- Middle gear between motor and main brush in a robot cleaner; 200,000 a year.
- It turns on a fixed steel pin, 2 mm across. Heights count from the motor's face: case floor at 2.5 mm, cover at 11.6 mm.
- Driven by a 12-tooth pinion, module 0.6, profile shift +0.3, whose axis is 18 mm away; its teeth stand from 2.8 to 7.1 mm.
- Drives a 33-tooth wheel, module 0.8, shift −0.3, 20 mm away on the other side, with teeth from 7.1 to 11.1 mm.
- Pressure angle 20 degrees throughout. Both mating gears are acetal.
- The driven wheel turns at 1,100 rpm and needs 0.15 N m in a jam.
- Case wall: 15.8 mm from the pin at the cover, 15.7 mm at the floor.
- Fine dust gets in. It should run quietly for years.

The centre distances fix the teeth: 2 × 18/0.6 − 12 gives 48, and 2 × 20/0.8 − 33 gives 17. Both gears are moulded as one piece, so no joint has to carry the torque between them.

Acetal runs quietly on the steel pin. Its mates are acetal too, and such a pair squeaks and wears when dry, so the teeth must be greased at assembly, with a grease that suits acetal. The bore has 0.1 mm of play, and the 8.8 mm hub leaves 0.15 mm at each end of the case.

In a jam the small gear's teeth carry 0.15 N m / 13.2 mm = 11.4 N. Over 4 mm of contact that is about 12 MPa with a form factor of 0.3, far below acetal's strength. The large gear is 3.5 mm wide, and its 29.6 mm outside clears the case by 0.9 mm. A 1.5 mm recess in its face leaves a 2 mm web between rim and hub, which saves material and lets it cool more evenly. The small gear stays solid, so the first shots must be checked for sinks and roundness.

The part in CadQuery (millimetres):

```python
"""Roller gear."""

import math
import cadquery as cq

ROLLER_STAGES = [(0.6, 12, 48), (0.8, 17, 33)]  # 7.8 to 1
SHIFT, BACKLASH = 0.3, 0.16  # in modules
CASE_T, CASE_H, PLANE_A, PLANE_B, END_PLAY = 2.5, 11.6, (3.1, 6.6), (7.5, 11), 0.15  # gear cases
PIN_D = 2


def polar(r, angle):
    return r * math.cos(math.radians(angle)), r * math.sin(math.radians(angle))


def gear(z, module, teeth, shift, turn=0):
    """Involute outline at height z, 20 degrees; a tooth stands at the angle turn."""
    pressure, r = math.radians(20), module * teeth / 2
    base, root, tip = r * math.cos(pressure), r - module * (1.25 - shift), r + module * (1 + shift)
    involute = lambda a: math.tan(a) - a
    half = lambda q: math.degrees((math.pi / 2 + 2 * shift * math.tan(pressure) - BACKLASH / 2) / teeth + involute(pressure) - involute(math.acos(min(base / q, 1))))
    foot = max(base, root) if base > root + 0.08 else root
    flank = (foot, foot + 0.42 * (tip - foot), tip)
    pitch = 360 / teeth
    outline = cq.Workplane("XY", origin=(0, 0, z)).moveTo(*polar(root, turn - half(foot)))
    for k in range(teeth):
        a = turn + pitch * k
        up, down = [polar(q, a - half(q)) for q in flank], [polar(q, a + half(q)) for q in flank[::-1]]
        floor = [polar(root, a + half(foot)), polar(root, a + pitch / 2), polar(root, a + pitch - half(foot))]
        if foot > root:
            outline = outline.lineTo(*up[0])
        outline = (
            outline.threePointArc(up[1], up[2])
            .threePointArc(polar(tip, a), down[0])
            .threePointArc(down[1], down[2])
        )
        if foot > root:
            outline = outline.lineTo(*floor[0])
        outline = outline.threePointArc(floor[1], floor[2])
    return outline.close()


def cluster(driven, driving):
    """A wheel and the next stage's pinion in one, on a pin."""
    wheel, teeth = PLANE_A, (PLANE_A[1], PLANE_B[1] + 0.1)
    # Its gap faces the pinion, which lies at -x.
    body = gear(wheel[0], driven[0], driven[2], -SHIFT, 180 + 180 / driven[2]).extrude(wheel[1] - wheel[0])
    pinion = gear(teeth[0], driving[0], driving[1], SHIFT).extrude(teeth[1] - teeth[0])
    hub = (
        cq.Workplane("XY", origin=(0, 0, CASE_T + END_PLAY))
        .circle(4.6 / 2)
        .extrude(CASE_H - CASE_T - 2 * END_PLAY)
    )
    root = driven[0] * (driven[2] - 3.1)
    web = (
        cq.Workplane("XY", origin=(0, 0, wheel[0]))
        .circle((root - 3.2) / 2)
        .circle(5.8 / 2)
        .extrude(1.5)
    )
    bore = cq.Workplane("XY").circle((PIN_D + 0.1) / 2).extrude(CASE_H)
    return body.union(pinion).union(hub).cut(web).cut(bore)


result = cluster(*ROLLER_STAGES)
```
